To lock its pedal flat, a foot pump has a thumb-operated latch on the outside of each side plate. This part is the piece that the thumb moves. Sizes are from the latch's axis and the part's back face.

- Carries a steel insert with a round head, 13 mm across and 2.4 mm thick, whose square shank runs in the plate. The insert takes the pedal's load.
- Under that head it clamps a leaf spring 0.38 mm thick, with a foot of 7 x 10.4 mm. The leaf's 5.5 mm wide arm reaches 18.2 mm to one side and must be free to flex.
- Travels 13.5 mm. The slot in the plate reaches 17.3 mm from the axis, to one side when open and to the other when shut; keep it covered.
- Moves against a detent of up to 12 N, with wet or gloved hands.
- 100,000 a year.

Since the steel insert bears the pedal, this can be a moulding: PA6-GF30, which also holds the insert's knurled head when it is set in hot.

The length follows from the leaf. It reaches 18.2 mm, so a hollow of 19 mm and a 2 mm end wall give 21 mm a side, or 42 mm in all. That also covers the slot at both ends of the travel. The width is 17.5 mm, which leaves a little over 2 mm beside the 13 mm seat.

The seat is 2.78 mm deep, just the insert's head and the leaf together. Around it the plastic stays solid; the two ends are hollowed 3.3 mm deep to keep the walls even. A channel 6.5 mm wide leads from the seat into one hollow and gives the leaf room to flex.

The part stands 5.5 mm high. A dish 0.4 mm deep leaves a rim for the thumb to push on, with 2.3 mm of floor over the seat.

The model, in CadQuery:

```python
"""Slider."""

import cadquery as cq

DRAFT = 1
SLIDER = (42, 17.5, 5.5)
SLIDER_WALL = 2
SLIDER_HOLLOW = 3.3
INSERT_D = 13
INSERT_H = 2.4
LEAF_T = 0.38
LEAF_W = 5.5
LEAF_FOOT = (7, 10.4)

length, width, high = SLIDER
slider = (
    cq.Workplane("XY")
    .slot2D(length, width)
    .extrude(-high, taper=3)
    .faces("<Z")
    .edges()
    .fillet(1.2)
)

# thumb dish
dish = (
    cq.Workplane("XY", origin=(0, 0, -high))
    .slot2D(length - 4.5, width - 4.5)
    .extrude(0.4, taper=3)
)
slider = slider.cut(dish)

# hollow back, with a way for the leaf
x_in = INSERT_D / 2 + SLIDER_WALL
x_out = length / 2 - SLIDER_WALL
r = width / 2 - SLIDER_WALL
hollow = (
    cq.Workplane("XY")
    .moveTo(x_in, -r)
    .lineTo(x_out - r, -r)
    .threePointArc((x_out, 0), (x_out - r, r))
    .lineTo(x_in, r)
    .close()
    .extrude(-SLIDER_HOLLOW, taper=DRAFT)
)
leaf_way = (
    cq.Workplane("XY")
    .center(LEAF_FOOT[0] / 2 + INSERT_D / 4, 0)
    .rect(INSERT_D / 2, LEAF_W + 1)
    .extrude(-SLIDER_HOLLOW, taper=DRAFT)
)
slider = slider.cut(hollow).cut(hollow.mirror("YZ")).cut(leaf_way)

insert = cq.Workplane("XY").circle(INSERT_D / 2).extrude(-(INSERT_H + LEAF_T))
slider = slider.cut(insert)

result = slider
```
